This gear sits on the shaft of a small solar-powered motor and drives a toy car's rear axle at 4.4:1. Its partner has 44 teeth of module 0.5 and 20 degrees, at centres of 13.60 to 13.75 mm. From the motor's front face, the shaft is 2 mm thick and ends at 9.5 mm, the partner's teeth lie between 7.4 and 9.0 mm, and a wheel rim begins at 12 mm. Partner and rim slide together by 0.4 mm each way. The shaft gives 0.3 mN m and up to 2,400 rpm. A child pushes the part on by hand, with no gauge to tell how far; 100,000 a year.

Forty-four teeth at 4.4:1 leave ten here, 6 mm over the tips. Only about 0.8 mm of wall remains between the tooth roots and a 2.1 mm bore, and that thin wall decides how the part grips.

A plain tight bore would stretch it along its whole length. Instead, three ribs narrow the bore to 1.9 mm over its last 2 mm only, and they crush as the shaft enters.

The bore is blind and 4 mm deep. The child pushes until it stops, and the pinion then covers 5.5 to 10.5 mm from the motor. That reaches past the partner's teeth by at least 1.1 mm at each end of its slide, and stays 1.1 mm off the rim at its nearest. The motor's own play can take up to 0.5 mm of that.

It is moulded in acetal, which runs dry with low friction. Teeth and bore form in the same half of the mould, so they run true to each other.

CAD program (build123d, mm):

```python
"""Pinion. z = 0 is its open end, 5.5 mm in front of the motor's front face; +z points away from the motor.

PINION_Y and MOTOR_FACE_Y place that end and that face, measured from the car's middle.
"""

import math
from build123d import *

PILOT_BORE = 2.1  # slips over the 2 mm shaft and leads it to the ribs
CRUSH_RIBS, CRUSH_BORE, CRUSH_ARC = 3, 1.9, 15
LEAD_IN = 0.3
MODULE, PRESSURE_ANGLE, TOOTH_THINNING, ROOT_ROUND = 0.5, 20, 0.04, 0.17
PINION_TEETH, PINION_L, PINION_Y = 10, 5, 19.5
PINION_GRIP = 2  # short ribs spare the thin wall; the shaft stops on the floor of the bore
MOTOR_SHAFT_OUT = 9.5
MOTOR_FACE_Y = 14
PINION_BORE_L = MOTOR_FACE_Y + MOTOR_SHAFT_OUT - PINION_Y


def polar(radius, degrees):
    return radius * math.cos(math.radians(degrees)), radius * math.sin(math.radians(degrees))


def pilot_bore(start, end):
    """The room of a bore, with a lead-in where the shaft enters."""
    r = PILOT_BORE / 2
    with BuildPart() as bore:
        with BuildSketch(Plane.XZ):
            Polygon((0, start), (r + LEAD_IN, start), (r, start + LEAD_IN), (r, end), (0, end), align=None)
        revolve(axis=Axis.Z)
    return bore.part


def push_bore(start, end, grip):
    """A pilot bore that narrows over its last stretch, in ribs that begin with a ramp."""
    r, ramp = PILOT_BORE / 2, end - grip - LEAD_IN
    with BuildPart() as rib:
        with BuildSketch(Plane.XZ):
            Polygon((r, ramp), (r + LEAD_IN, ramp), (r + LEAD_IN, end), (CRUSH_BORE / 2, end), (CRUSH_BORE / 2, end - grip), align=None)
        revolve(axis=Axis.Z, revolution_arc=CRUSH_ARC)
    with BuildPart() as bore:
        add(pilot_bore(start, end))
        with PolarLocations(0, CRUSH_RIBS):
            add(rib.part, mode=Mode.SUBTRACT)
    return bore.part


def pinion_bore():
    return push_bore(0, PINION_BORE_L, PINION_GRIP)


def gear_outline(teeth):
    """Involute teeth with round roots; the first tooth points along +x."""
    pitch = MODULE * teeth / 2
    base, tip, root = pitch * math.cos(math.radians(PRESSURE_ANGLE)), pitch + MODULE, pitch - 1.25 * MODULE
    foot = root + ROOT_ROUND
    start = max(base, foot)

    def involute(r):
        angle = math.acos(min(base / r, 1))
        return math.degrees(math.tan(angle) - angle)

    def half(r):
        return 90 / teeth - math.degrees(TOOTH_THINNING / 2 / pitch) + involute(pitch) - involute(r)

    with BuildSketch() as outline:
        with BuildLine():
            for k in range(teeth):
                at, step = 360 * k / teeth, 360 / teeth
                for way in (-1, 1):
                    ThreePointArc(*(polar(r, at + way * half(r)) for r in (start, (start + tip) / 2, tip)))
                    if foot < base:
                        Line(polar(foot, at + way * half(foot)), polar(base, at + way * half(base)))
                ThreePointArc(polar(tip, at - half(tip)), polar(tip, at), polar(tip, at + half(tip)))
                ThreePointArc(polar(foot, at + half(foot)), polar(root, at + step / 2), polar(foot, at + step - half(foot)))
        make_face()
    return outline.sketch


with BuildPart() as pinion:
    extrude(gear_outline(PINION_TEETH), PINION_L, dir=(0, 0, 1))
    add(pinion_bore(), mode=Mode.SUBTRACT)

result = pinion.part
```
